At the back of a lamp's arm, an 11 mm brass tube ends in a plain open cut about 196 mm behind the pivot. It needs a polished end piece that closes the tube and gives the hand something to hold while the arm is set. Pushes of 20 N or so in any direction are usual. The arm is nose-heavy by about 1.5 N m, so some mass here is welcome, though a friction lock does the holding. The tube can't be drilled, and the piece must come off again without heat. Dry rooms; 2,000 a year.

One solid turning in C360 brass does the whole job. It weighs about 0.1 kg, and with its centre some 200 mm behind the pivot it takes about 0.2 N m off the arm's 1.5. Full balance would need nearly eight times the brass.

The socket is 11.1 mm across and 24 mm deep, more than two tube diameters, so sideways pushes are carried by the tube and not by the fastening. A single M3 screw, 12 mm from the mouth, presses on the tube's surface. The 17 mm sleeve gives it nearly 3 mm of thread, and no hole in the tube is needed.

Behind the sleeve a 21 mm barrel leads into a 22 mm ball that closes the end. The inner corners are rounded at 1.2 mm, so that a tool and a polishing wheel can reach them.

The part in FreeCAD (millimetres):

```python
"""Tail ball. z = 0 is the socket's mouth, 172 mm behind the pivot; z runs backward from there."""

import math
import FreeCAD as App
import Part
from FreeCAD import Vector

SLIP = 0.1  # play of the socket on the tube, across the diameter
BOOM_D = 11
TAIL_BALL_D, TAIL_BARREL_D, TAIL_SLEEVE_D = 22, 21, 17
TAIL_SLEEVE_L, TAIL_CENTRE, TAIL_SOCKET, TAIL_SCREW = 19, 40, 24, 12


def rise(radius, r):
    """How far from its centre a ball is 2 r across."""
    return math.sqrt(radius**2 - r**2)


r, barrel, sleeve, step = TAIL_BALL_D / 2, TAIL_BARREL_D / 2, TAIL_SLEEVE_D / 2, TAIL_SLEEVE_L
throat = (r - 2, TAIL_CENTRE - rise(r, r - 2))

points = [(0, TAIL_CENTRE + r), (0, 0), (sleeve - 1, 0), (sleeve, 1), (sleeve, step - 2), (barrel, step), (barrel, throat[1] - 2), throat]
points = [Vector(x, 0, z) for x, z in points]
outline = Part.makePolygon(points)
arc = Part.Arc(points[-1], Vector(r, 0, TAIL_CENTRE), points[0]).toShape()
profile = Part.Face(Part.Wire(outline.Edges + [arc]))
ball = profile.revolve(Vector(0, 0, 0), Vector(0, 0, 1), 360)

edges = [
    e for e in ball.Edges
    if any(all(abs(v.Z - z) < 1e-3 for v in e.Vertexes) for z in (step - 2, throat[1]))
]
ball = ball.makeFillet(1.2, edges)

socket = Part.makeCylinder((BOOM_D + SLIP) / 2, TAIL_SOCKET)
screw = Part.makeCylinder(3 / 2, r, Vector(0, 0, TAIL_SCREW), Vector(1, 0, 0))

result = ball.cut(socket).cut(screw)
Part.show(result)
```
